This inner shell of a walking toy's left leg swings 8° each way on a fixed 4 mm steel rod and must itself stop against a second such rod, 20 mm ahead, when a hand pushes the foot with 50 N. From the first rod's axis and the leg's seam, the hip block ends 15.5 mm inward; a 3 mm ankle pin is 103 mm below and ends 20 mm inward, past a gear housing that reaches 14.2 mm; a 3 mm steel peg, pressed in 26.5 mm ahead, works a rocker; and the outer shell's three 2.6 mm screws come 3 mm ahead, 24, 60 and 81 mm below. A 7 mm clip on the first rod, just outward of the seam, keeps the leg on. A knee guard 24.7 mm wide closes the leg's front from 17 to 84 mm below, with its back 28 mm ahead; its tabs, 9 mm wide and 1.5 mm thick, reach to 13.5 and 87.5 mm below. The foot's instep, which reaches 16.7 mm inward, moves in the leg's cuff. An 8 mm wide strut hangs from the front rod inside the leg, two 0.9 mm wires with a plug needing 8 × 6 mm enter at the hip, and 100,000 are made a year.

The stop is the hardest-worked feature. The hand's 50 N acts 103 mm below the hip and the front rod is only 20 mm from it, so the rod presses with 258 N. It runs in a curved slot whose ends limit the swing. A collar deepens the slot to 6 mm, which brings the pressure to 258 / (4 × 6) = 11 MPa, well within ABS.

The thigh's flat inner face is 15.3 mm from the seam, 0.2 mm clear of the hip block. A long boss with a 4.1 mm bore carries the leg on its rod, and a short one outside the gear housing takes the ankle pin.

The shell is moulded in ABS with 2 mm walls. The peg's hole is cored, then reamed to 2.97 mm over 13.8 mm, because a tapered moulded hole would grip the pin at one end only. The wires enter through an 8 × 6 mm window between the rods, and a slotted rib lower down grips them. Its slot is 0.7 mm wide, because one of 0.9 mm, the wires' own size, would only guide them.

The model, in CadQuery:

```python
"""Leg inner left. The seam is at x = 0 and the shell lies toward -x, inward; y runs rearward and z up from the floor, so the first rod's axis is at y = 12, z = 140."""

import math
import cadquery as cq

FACE = cq.Plane.named("XZ")
SIDE = cq.Plane.named("YZ")
INNER = -1
WALL, THIN_WALL, DRAFT, PIN_DRAFT, BORE_DRAFT = 2.0, 1.4, 1.5, 0.7, 0.6
LIP, LIP_HEIGHT, PLAY = 0.92, 1.2, 0.1
SCREW_PILOT, SCREW_BOSS = 2.05, 5.5


def both(half):
    """The whole outline from its half."""
    return half + [(-u, v, r) for u, v, r in reversed(half) if u]


def oblong(u0, u1, v0, v1, radius=0):
    return [(u0, v0, radius), (u1, v0, radius), (u1, v1, radius), (u0, v1, radius)]


def polar(centre, radius, angle):
    return (centre[0] + radius * math.cos(math.radians(angle)), centre[1] + radius * math.sin(math.radians(angle)))


HIP = (12, 140)
HIP_SWING = 8
ANKLE, LINK_OFFSET = (12, 37), 20  # the body's weight stands between hip and link, and so takes up the play of their pins
LINK_TOP = (HIP[0] - LINK_OFFSET, HIP[1])
LINE_DEPTH = 0.35
THIGH_OUTLINE = [(-2, 152.8, 8), (-19, 145, 8), (-20, 125, 30), (-17.3, 88, 1), (16.6, 88, 1), (21, 128, 30), (22, 148.5, 7), (14, 153.5, 7)]
THIGH_INSIDE = 15.3
THIGH = [(0, THIGH_OUTLINE, 0), (THIGH_INSIDE, 0.4, 1.5)]
SHIN = [(0, [(-16.6, 94.5, 4), (-22, 84, 10), (-23, 56, 10), (-21, 44, 4.5), (19, 44, 4.5), (26, 66, 20), (24, 86, 10), (15, 97.5, 4.5)], 0), (15.6, 0.4, 4), (20.4, 4.2, 3)]
CALF = [(0, [(-14, 81, 3), (-16.5, 62, 6), (-12, 49.5, 3), (9, 49.2, 3), (19.5, 60, 6), (19, 80, 6), (8, 88, 4)], 0), (18.6, 0.45, 3), ((22.8, 62, -0.06), 3.4, 2.5)]
CUFF = [(0, [(-21.5, 54.5, 2), (-29.6, 46.5, 4), (-30.6, 39, 0.8), (24.6, 40, 0.8), (22.4, 53, 2)], 0), (19.5, 0.3, 1.6)]
CUFF_MOUTH, CUFF_ROOM = [(-28.3, 42, 0.5), (-28.9, 20, 0.5), (22.6, 20, 0.5), (21.8, 43, 0.5)], 17.4
HIP_BARREL, KNEE_BARREL, ANKLE_DISC = ((-17, 134), 7.2, 19.6), ((-13, 96.5), 6.2, 20.8), (ANKLE, 8.8, 23.3)  # centre, radius, height
SHIN_PANEL = [(9.9, 79, 0), (24, 79, 0), (24, 59.6, 0), (9.9, 68.4, 0)]  # x, z: sunk beside the guard
CALF_NOTCH, CALF_NOTCH_FLOOR = [(-19, 63.4, 0.4), (-11, 60.4, 0.4), (-9, 52.6, 0.4), (-19, 52.6, 0.4)], 19.5
BARREL_FLAT = 0.5
LEG_SCREWS, CALF_VENTS = [(9, 116), (9, 80), (9, 59)], range(62, 75, 4)
GUARD_SEAT = 16
GUARD_OUTLINE = both([(0, 123.5, 8), (7.5, 123.2, 2.5), (9.5, 112, 8), (12.4, 103, 2), (12.5, 79.5, 1), (10.1, 78, 1), (9.3, 56.2, 2.5), (0, 55.9, 8)])
GUARD_TABS = [(121.5, 126.5), (52.5, 57.8)]
ROD_D = 4
PIN_D, PIN_PLAY = 3, 0.1  # the ankle pin; the play is the hip rod's too
PEG = (-14.5, HIP[1])
PEG_SEAT = 2.97
PEG_BOSS_END, STOP_FACE, STOP_COLLAR = 1.5, 9.3, oblong(PEG[0] + 2, LINK_TOP[0] + 4.2, HIP[1] - 7.2, HIP[1] + 7.2, 2)
LEG_WIRE, WIRE_WINDOW, WIRE_GRIP, WIRE_D = (2, HIP[1]), oblong(-4, 4, -3, 3, 1), (1, 100), 0.9  # the window passes a JST PH plug
WIRE_SQUEEZE = 0.2  # the rib's slot is this much narrower than a wire
LINK_WIDTH = 8
CASE_ROOM = 12.8


def ring(plane, outline, height=0, side=1):
    """The outline as a wire with rounded corners, at a height or on a slope (height, at v, rise)."""
    level, at, rise = height if isinstance(height, tuple) else (height, 0, 0)
    points = [plane.toWorldCoords((u, v, side * (level + rise * (v - at)))) for u, v, _ in outline]
    corners = []
    for before, point, after, (*_, radius) in zip(points[-1:] + points, points, points[1:] + points[:1], outline):
        if not radius:
            corners.append((point,))
            continue
        back, ahead = (before - point).normalized(), (after - point).normalized()
        half = back.getAngle(ahead) / 2
        run = min(radius / math.tan(half), 0.48 * (before - point).Length, 0.48 * (after - point).Length)
        sag = run * (1 - math.sin(half)) / math.cos(half)
        corners.append((point + back * run, point + (back + ahead).normalized() * sag, point + ahead * run))
    edges = []
    for corner, following in zip(corners, corners[1:] + corners[:1]):
        if len(corner) == 3:
            edges.append(cq.Edge.makeThreePointArc(*corner))
        edges.append(cq.Edge.makeLine(corner[-1], following[0]))
    return cq.Wire.assembleEdges(edges)


def inset(outline, amount):
    """The outline moved inward; outward if the amount is negative."""
    points = [cq.Vector(u, v, 0) for u, v, _ in outline]
    sense = math.copysign(1, sum(a.cross(b).z for a, b in zip(points, points[1:] + points[:1])))
    moved = []
    for before, point, after, (*_, radius) in zip(points[-1:] + points, points, points[1:] + points[:1], outline):
        come, go = (point - before).normalized(), (after - point).normalized()
        normal = cq.Vector(0, 0, sense).cross(come + go) * (1 / (1 + come.dot(go)))
        bend = math.copysign(1, sense * come.cross(go).z)
        moved.append((point.x + amount * normal.x, point.y + amount * normal.y, radius and max(radius - bend * amount, 0.3)))
    return moved


def shifted(outline, to, hand=1):
    return [(hand * (u + to[0]), v + to[1], r) for u, v, r in outline]


def between(first, second, share):
    """A level part of the way from one level to another."""
    mix = lambda a, b: tuple(p + (q - p) * share for p, q in zip(a, b))
    return mix(first[0], second[0]), [mix(a, b) for a, b in zip(first[1], second[1])]


def is_flat(face):
    points = [edge.positionAt(t) for edge in face.Edges() for t in (0, 0.5, 1)]
    normal = face.normalAt()
    return all(abs((point - points[0]).dot(normal)) < 1e-6 for point in points)


def loft_sides(wires, ruled=False):
    """The faces of a loft without its two ends, the flat ones as true planes."""
    ends = [wires[0].Center(), wires[-1].Center()]
    faces = cq.Solid.makeLoft(wires, ruled).Faces()
    sides = [f for f in faces if all((f.outerWire().Center() - end).Length > 1e-4 for end in ends)]
    return [cq.Face.makeFromWires(f.outerWire()) if is_flat(f) else f for f in sides]


def form(plane, levels, side=1, wall=0):
    """A drafted body lofted through its levels and blended at each; with a wall, the room inside it."""
    stations = []
    for k, (height, outline, _) in enumerate(levels):
        outline = outline if isinstance(outline, list) else inset(levels[0][1], outline)
        level, at, rise = height if isinstance(height, tuple) else (height, 0, 0)
        drop = wall * (0 if k == 0 else 1 if k == len(levels) - 1 else 0.4)
        stations.append(((level - drop - at * rise, 0, rise), inset(outline, wall) if wall else outline))
    steps = [[cq.Vector(q[0] - p[0], q[1] - p[1], b[0][0] + b[0][2] * q[1] - a[0][0] - a[0][2] * p[1]) for p, q in zip(a[1], b[1])] for a, b in zip(stations, stations[1:])]
    lengths = [sum(v.Length for v in step) / len(step) for step in steps]
    last = ring(plane, stations[0][1], stations[0][0], side)
    faces = [cq.Face.makeFromWires(last)]
    for k, station in enumerate(stations[1:], 1):
        radius, top = levels[k][2] - wall, k == len(levels) - 1
        path = [station]
        if radius > (0.9 if wall else 0):
            if top:
                turn = max(math.pi / 2 - v.getAngle(cq.Vector(0, 0, math.copysign(1, v.z))) for v in steps[k - 1])
            else:
                turn = max(v.getAngle(w) for v, w in zip(steps[k - 1], steps[k]))
            run = radius * math.tan(turn / 2)
            start = between(station, stations[k - 1], min(run / lengths[k - 1], 0.46))
            end = (station[0], inset(station[1], run)) if top else between(station, stations[k + 1], min(run / lengths[k], 0.46))
            path = [start, between(between(start, end, 0.5), station, 0.5), end]
        wires = [ring(plane, outline, height, side) for height, outline in path]
        faces += loft_sides([last, wires[0]], True)
        if len(wires) > 1:
            faces += loft_sides(wires)
        last = wires[-1]
    faces.append(cq.Face.makeFromWires(last))
    return cq.Solid.makeSolid(cq.Shell.makeShell(faces))


def pad(plane, outline, start, end, side=1, draft=DRAFT):
    """The outline drawn from one height to another, narrowing as it goes."""
    if not draft:
        return cq.Solid.extrudeLinear(cq.Face.makeFromWires(ring(plane, outline, start, side)), plane.zDir * (side * (end - start)))
    return form(plane, [(start, outline, 0), (end, abs(end - start) * math.tan(math.radians(draft)), 0)], side)


def turned(plane, spot, profile, side=1):
    """A profile of (radius, height) or (radius, height, corner radius) revolved about the plane's normal at a spot."""
    origin = plane.toWorldCoords((*spot, 0))
    section = cq.Plane(origin, plane.xDir, plane.xDir.cross(plane.zDir * side))
    face = cq.Face.makeFromWires(ring(section, [(*p, 0)[:3] for p in profile]))
    return cq.Solid.revolve(face, 360, origin, origin + plane.zDir)


def post(plane, spot, d, root, tip, side=1, draft=PIN_DRAFT, blend=0):
    """A round post or core pin of diameter d at its tip, drafted toward its root."""
    flare = abs(tip - root) * math.tan(math.radians(draft))
    return turned(plane, spot, [(0, root), (d / 2 + flare, root), (d / 2, tip, blend), (0, tip)], side)


def bore(plane, spot, d, start, end, side=1):
    return post(plane, spot, d, start, end, side, 0)


def tube(plane, spot, outside, inside, root, tip, side=1):
    """A drafted boss whose hole has its size at the root, and a lead-in at the tip."""
    flare, lead = abs(tip - root) * math.tan(math.radians(BORE_DRAFT)), math.copysign(0.3, root - tip)
    return turned(plane, spot, [(inside / 2, root), (outside / 2 + 1.3 * flare, root), (outside / 2, tip), (inside / 2 + flare + 0.3, tip), (inside / 2 + flare, tip + lead)], side)


def boss(plane, spot, side, reach=50):
    """A boss for a thread-forming screw, with a tapered pilot hole."""
    r, deep, slope = SCREW_PILOT / 2, 8 * SCREW_PILOT, math.tan(math.radians(BORE_DRAFT))
    hole = [(r + 0.3, 0), (r + 0.04, 0.3), (r + 0.04 - deep * slope, deep), (0, deep), (0, reach)]
    return turned(plane, spot, hole + [(SCREW_BOSS / 2 + reach * slope, reach), (SCREW_BOSS / 2, 0)], side)


def lip(room):
    """The lip that stands past the parting."""
    # the inner edge of the half shell's parting face
    edge = max(room.faces(">X").vals(), key=lambda f: f.Area()).outerWire()
    face = cq.Face.makeFromWires(edge.offset2D(LIP, "arc")[0], [edge])
    return cq.Solid.extrudeLinear(face, cq.Vector(LIP_HEIGHT, 0, 0))


def leg_form(wall=0):
    thigh, *others = [form(SIDE, levels, INNER, wall) for levels in (THIGH, SHIN, CALF, CUFF)]
    body = cq.Workplane(obj=thigh.fuse(*others).clean())
    for centre, radius, height in (KNEE_BARREL, ANKLE_DISC):
        body = body.union(post(SIDE, centre, 2 * (radius - wall) - 0.5, 0, height - wall, INNER, blend=0 if wall else 1.2))
    if wall:  # the knee's hollow opens into the shin's
        body = body.union(pad(SIDE, shifted(oblong(-2.2, 2.2, -6.6, 0, 0.5), KNEE_BARREL[0]), 0, 16.4, INNER, PIN_DRAFT))
    centre, radius, _ = HIP_BARREL
    return body.union(turned(SIDE, centre, [(0, 0), (radius - wall, 0), (radius - wall - 0.1, 5.2 - wall, 2.4 - wall), (0, 5.2 - wall)], INNER))


def leg_skin():
    skin = leg_form()
    for centre, radius, height in (KNEE_BARREL, ANKLE_DISC):
        skin = skin.cut(turned(SIDE, centre, [(radius * 0.45, height - 0.5), (radius * 0.62, height - 0.5), (radius * 0.66, height + 0.1), (radius * 0.41, height + 0.1)], INNER))
    # panels of even depth: what lies of the cutters outside a body that is a little smaller than the piece
    panel = pad(FACE, shifted(SHIN_PANEL, (0, 0), INNER), 17.6, 25, draft=0)
    skin = skin.cut(panel.cut(form(SIDE, SHIN, INNER, LINE_DEPTH)))
    calf_notch = pad(SIDE, CALF_NOTCH, 24, CALF_NOTCH_FLOOR, INNER, 1)
    skin = skin.cut(calf_notch.cut(form(SIDE, CALF, INNER, 0.9)))
    (y, z), radius, height = HIP_BARREL
    skin = skin.cut(pad(SIDE, oblong(y - radius - 1, y - radius + BARREL_FLAT, z - 5, z + 5), height + 1, 0, INNER, 0.55))
    for z in CALF_VENTS:
        skin = skin.cut(pad(SIDE, oblong(-10, 1, z - 0.6, z + 0.6, 0.5), 22.2 - 0.06 * (z - 62), 24, INNER, 0))
    mouth = [(PEG_SEAT / 2 - 0.1, THIGH_INSIDE - 0.4), (PEG_SEAT / 2 + 0.3, THIGH_INSIDE), (0, THIGH_INSIDE)]
    return skin.cut(turned(SIDE, PEG, [(0, PEG_BOSS_END), (PEG_SEAT / 2 - 0.25, PEG_BOSS_END)] + mouth, INNER))  # cored for the peg


def leg_hollow(room):
    """The room inside the leg, less the bosses and ribs that stand in it."""
    guide = LINK_WIDTH / 2 + 0.3
    hollow = room
    for spot in LEG_SCREWS:
        hollow = hollow.cut(boss(SIDE, spot, INNER))
    hollow = hollow.cut(tube(SIDE, HIP, 7.6, ROD_D + PIN_PLAY, 16, 0.15, INNER))
    # rib that guides the link's upper eye
    y = LINK_TOP[0] + 3.3
    hollow = hollow.cut(pad(SIDE, oblong(y - 0.75, y + 0.75, HIP[1] - 5, HIP[1] + 5), 16, guide, INNER, PIN_DRAFT))
    # the peg's boss, the collar round the stop slot, and a rib that grips the wires
    (y, z), half = WIRE_GRIP, (WIRE_D - WIRE_SQUEEZE) / 2
    past_link = pad(SIDE, shifted(oblong(-5, 2.6, -5, 5), PEG), guide, PEG_BOSS_END, INNER, 0)
    grip = pad(SIDE, oblong(y - 3, y + 3, z - 0.8, z + 0.8), 16, 4, INNER, PIN_DRAFT)
    hollow = (
        hollow.cut(post(SIDE, PEG, 6.7, 16, guide, INNER))
        .cut(post(SIDE, PEG, 6.6, guide, PEG_BOSS_END, INNER).intersect(past_link))
        .cut(pad(SIDE, STOP_COLLAR, 16, STOP_FACE, INNER, 1))
        .cut(grip.cut(pad(SIDE, oblong(y - half, y + half, z - 1, z + 1), 3, 7.1, INNER, 0)))
    )
    for low, high in GUARD_TABS:  # behind the guard's tabs
        hollow = hollow.cut(form(SIDE, [(24, oblong(-GUARD_SEAT - 0.15, -GUARD_SEAT + 1.7, low - 0.25, high + 0.25), 0), (0, 0.25, 0)], INNER))
    return hollow.cut(form(SIDE, [(24, oblong(-GUARD_SEAT - 3.4, -GUARD_SEAT - 1.4, 51, 55.9), 0), (0, 0.25, 0)], INNER))


def stop_slot():
    """The link's rod passes here, and stops the swing."""
    half, low, high = (ROD_D + 0.12) / 2, 180 - HIP_SWING, 180 + HIP_SWING
    near, far = LINK_OFFSET - half, LINK_OFFSET + half
    return (
        cq.Workplane("YZ", origin=(-THIGH_INSIDE - PLAY, 0, 0))
        .moveTo(*polar(HIP, near, low))
        .threePointArc(polar(HIP, near, 180), polar(HIP, near, high))
        .threePointArc(polar(polar(HIP, LINK_OFFSET, high), half, high + 90), polar(HIP, far, high))
        .threePointArc(polar(HIP, far, 180), polar(HIP, far, low))
        .threePointArc(polar(polar(HIP, LINK_OFFSET, low), half, low - 90), polar(HIP, near, low))
        .close()
        .extrude(THIGH_INSIDE - STOP_FACE + 2 * PLAY, taper=-BORE_DRAFT)
    )


def make_leg_inner_left():
    room = leg_form(WALL)
    guard = inset(GUARD_OUTLINE, -0.05)
    guard_back = pad(FACE, guard, GUARD_SEAT - 2.6, GUARD_SEAT, draft=0)
    return (
        leg_skin()
        .cut(leg_hollow(room))
        .union(lip(room))
        # the cuff's mouth, through the lip too
        .cut(pad(SIDE, CUFF_MOUTH, 0, CUFF_ROOM, INNER, 1))
        .cut(pad(SIDE, CUFF_MOUTH, 0, -2, INNER, 0))
        .cut(pad(FACE, guard, GUARD_SEAT - 0.05, 35, draft=0))
        .cut(guard_back.intersect(pad(SIDE, oblong(-20, 0, GUARD_TABS[1][1] + 1, GUARD_TABS[0][0] - 1), -2, 14, INNER, PIN_DRAFT)))
        .union(tube(SIDE, ANKLE, 6.6, PIN_D + PIN_PLAY, ANKLE_DISC[2] - 1, CASE_ROOM + THIN_WALL + 0.3, INNER))
        .cut(bore(SIDE, HIP, ROD_D + PIN_PLAY + 0.04, 12.5, 17, INNER))
        .cut(pad(SIDE, shifted(WIRE_WINDOW, LEG_WIRE), 12, 17, INNER, 0))
        .cut(stop_slot())
        .cut(bore(SIDE, PEG, PEG_SEAT, PEG_BOSS_END, THIGH_INSIDE, INNER))  # reamed after moulding
    )


result = make_leg_inner_left()
```
